Seven fixed roller axles on a pallet vehicle need a cross member at each end, 120 a year in all. It rests on two lengthwise frame tubes, 40 mm wide with centres 1,114.2 mm apart, which run on for at least 30 mm beyond the plane of the axle ends. The axles end square against the member, 60 mm above the tubes, at a pitch of 164.7 mm about the middle, and each is held by one M10 screw from the far side. With a 500 kg pallet pushed to one end of the deck, a member carries up to 2.9 kN. Take that as standing on the middle axle. Electrical contacts leave 90 mm of height above the tubes. The surroundings are damp from floor cleaning.

The member is a beam over 1,114 mm with a flat face for the axles, so a channel suits it. The web takes the axle ends, and both lips turn away from the rollers, which leaves the face clear and the screws within reach. At 84 mm high with 30 mm lips in 2.66 mm sheet, its section modulus is about 7,900 mm³ at a screw hole. The load gives 2.9 kN x 1.114 m / 4 = 0.81 kN m, or 102 MPa, about half the yield strength of stainless 304.

The lower lip is also the foot that is welded to the tubes, and the rail is 1,144 mm long to reach over both. Laser cutting puts all seven 10.5 mm holes in one row at true pitch before the two bends are made. A welded box would be stiffer but would shut off the screws. The same piece, turned round, serves both ends.

CAD program (FreeCAD, mm):

```python
"""Roller rail."""

import FreeCAD as App
import Part
from FreeCAD import Vector

SIDE = 580
SKIN = 1.9
RIVET_HEAD = 1
ROLLER_Z = 514
ROLLERS = 7
PITCH = 12.7
CHAIN_SLACK = 0.4  # the rollers stand this much closer than 13 pitches, so that each loop's slack run sags by 4% of its span
ROLLER_PITCH = 13 * PITCH - CHAIN_SLACK
ROLLER_Y = [(k - ROLLERS // 2) * ROLLER_PITCH for k in range(ROLLERS)]
RAIL_T = 2.66
RAIL_H = 84
RAIL_LIP = 30
RAIL_R = 3  # inside bend radius
FRAME_TOP = 454
TUBE = 40
SILL_Y = SIDE - SKIN - RIVET_HEAD - TUBE / 2
X = Vector(1, 0, 0)


def rounded_bar(x, z, height, r):
    """Bar along y from x to the lip's edge, with its two long edges at x rounded."""
    half = SILL_Y + 15
    bar = Part.makeBox(RAIL_LIP - x, 2 * half, height, Vector(x, -half, z))
    edges = [e for e in bar.Edges if abs(e.CenterOfMass.x - x) < 0.001 and abs(e.CenterOfMass.y) < 0.001]
    return bar.makeFillet(r, edges)


def piercing(places, d, depth=8):
    """Cutters for holes along x through the sheet that lies at each place."""
    return [Part.makeCylinder(d / 2, 2 * depth, place - X * depth, X) for place in places]


rail = rounded_bar(0, 0, RAIL_H, RAIL_R + RAIL_T)
rail = rail.cut(rounded_bar(RAIL_T, RAIL_T, RAIL_H - 2 * RAIL_T, RAIL_R))
rail = rail.cut(piercing([Vector(0, y, ROLLER_Z - FRAME_TOP) for y in ROLLER_Y], 10.5))

result = rail
Part.show(result)
```
